Two upright side walls on a grab crane's turntable hold the boom between them; design one. Measure from the slewing axis and the deck's top face. The boom's foot pin lies 50 mm forward and 410 up, the lift cylinder's pin 400 forward and 85 up. Both sit in welded bosses with 80 mm spigots. Behind the deck is an oil tank: front face 680 back, top 260 up, rear face 960 back. The wall is welded to deck and tank, and to a 12 mm cross plate whose front face is 936 back and from which a 500 kg power unit hangs. Two cables, 26 and 12 mm thick, cross one of the walls 215 back and 185 up. Lifting pulls the foot pin up and forward with 150 kN a wall, and stopping the slew adds 86 kN. The lift pin brings about 60 kN. It works outdoors, and we need 80 a year.

One flat plate can take the boom's pull, the cylinder's push and the tail's weight in its own plane, so this is a single laser cutting in 20 mm S355, with no joint between the two pins.

The outline rises to a peak round the foot pin and falls to the lift pin in front. The boom pulls toward the sloping front edge, so that is where the plate must not be thin. There are 53 mm between hole and edge: 236 kN over two shear paths of 53 × 20 mm is about 110 MPa.

At the rear the plate steps up over the tank and runs along its top as a 115 mm deep arm, ending at the cross plate. That carries the power unit into the deck without hanging it on the tank's thin wall alone.

The boss holes are 80.8 mm, which leaves room to align the bosses before welding. An 80 mm square window with rounded corners passes the cables. Both walls have it, so they stay one part. A cable that rubs on the sharp edges a laser leaves will wear through, so the window's edges are rounded to 3 mm on both faces after cutting, and each cable wears a woven polyester sleeve, tied on at both ends, where it crosses the wall.

The part in CadQuery (millimetres):

```python
"""Cheek: x runs forward from the slewing axis, y up from the floor; the deck's top face lies at y = 240."""

import math
import cadquery as cq

FOOT = (50, 650)  # boom foot pin, from the slew axis and the floor
LIFT_BASE = (400, 325)  # lift cylinder's pin, from the same two
MAIN_SPIGOT = 80  # size at the foot pin and the lift cylinder's pin
SEAM, BOSS_PLAY = 0.1, 0.8  # fit-up gap of curved seams; oversize of a boss's hole
EAR = 20  # the wall's thickness
BASE_HEIGHT = 148
FACING = 4  # the slewing ring's two seats, below it and in the deck above it, are cut so deep after welding
RING_Z = BASE_HEIGHT - FACING
RING_HEIGHT = 60
RING_STEP = 10
DECK_T = 30
DECK_Z = RING_Z + RING_STEP + RING_HEIGHT - FACING
DECK_TOP = DECK_Z + DECK_T
CHEEK_TAIL, CHEEK_RISE, CHEEK_PEAK, CHEEK_KNEE = 615, -540, (30, 765, 50), (310, 410)
CHEEK_WINDOW, CHEEK_WINDOW_SIZE = (-215, 425), 80
CHEEK_WINDOW_ROUND = 3  # on the window's edges, so that they don't chafe the cables
LUG_R = 56
LUG_TOE = 440
TANK_FRONT = -680
TANK_REAR = -960
TANK_TOP = 500
TAIL_T = 12


def polar(radius, angle, about=(0, 0)):
    return about[0] + radius * math.cos(math.radians(angle)), about[1] + radius * math.sin(math.radians(angle))


def heading(a, b):
    return math.degrees(math.atan2(b[1] - a[1], b[0] - a[0]))


def belt(*points):
    """A wire drawn tight, anticlockwise, round points (x, y) and discs (x, y, radius); a negative radius is a hollow."""
    points = [(*point, 0)[:3] for point in points]
    nexts = points[1:] + points[:1]
    ways = [heading(a, b) - math.degrees(math.asin((b[2] - a[2]) / math.dist(a[:2], b[:2]))) for a, b in zip(points, nexts)]
    outline = cq.Workplane("XY").moveTo(*polar(points[0][2], ways[-1] - 90, points[0]))
    for disc, following, way_in, way_out in zip(points, nexts, ways[-1:] + ways, ways):
        if radius := disc[2]:
            sweep = (way_out - way_in) % math.copysign(360, radius)
            outline = outline.threePointArc(*[polar(radius, way_in - 90 + sweep * share, disc) for share in (0.5, 1)])
        if following is not points[0]:
            outline = outline.lineTo(*polar(following[2], way_out - 90, following))
    return outline.close()


def boss_holes(wall, diameter, *places):
    """The wall with holes for bosses of that diameter; a boss rests on its hole's lower edge."""
    centres = [(x, y + BOSS_PLAY / 2 - SEAM / 2) for x, y in places]
    return wall.cut(cq.Workplane("XY").pushPoints(centres).circle((diameter + BOSS_PLAY) / 2).extrude(EAR))


CHEEK_REAR = TANK_REAR + 2 * TAIL_T

cheek = belt(
    (TANK_FRONT, DECK_TOP), (LUG_TOE, DECK_TOP), (*LIFT_BASE, LUG_R), CHEEK_KNEE, CHEEK_PEAK,
    (CHEEK_RISE, CHEEK_TAIL), (CHEEK_REAR, CHEEK_TAIL), (CHEEK_REAR, TANK_TOP), (TANK_FRONT, TANK_TOP),
).extrude(EAR)
cheek = boss_holes(cheek, MAIN_SPIGOT, FOOT, LIFT_BASE)

window = (
    cq.Workplane("XY", origin=(*CHEEK_WINDOW, 0))
    .rect(CHEEK_WINDOW_SIZE, CHEEK_WINDOW_SIZE)
    .extrude(EAR)
    .edges("|Z")
    .fillet(10)
)
around_window = cq.selectors.BoxSelector(
    (CHEEK_WINDOW[0] - CHEEK_WINDOW_SIZE, CHEEK_WINDOW[1] - CHEEK_WINDOW_SIZE, -1),
    (CHEEK_WINDOW[0] + CHEEK_WINDOW_SIZE, CHEEK_WINDOW[1] + CHEEK_WINDOW_SIZE, EAR + 1),
)
cheek = (
    cheek.cut(window)
    .faces("<Z or >Z")  # the wall's two faces
    .edges(around_window)
    .fillet(CHEEK_WINDOW_ROUND)
)

result = cheek
```
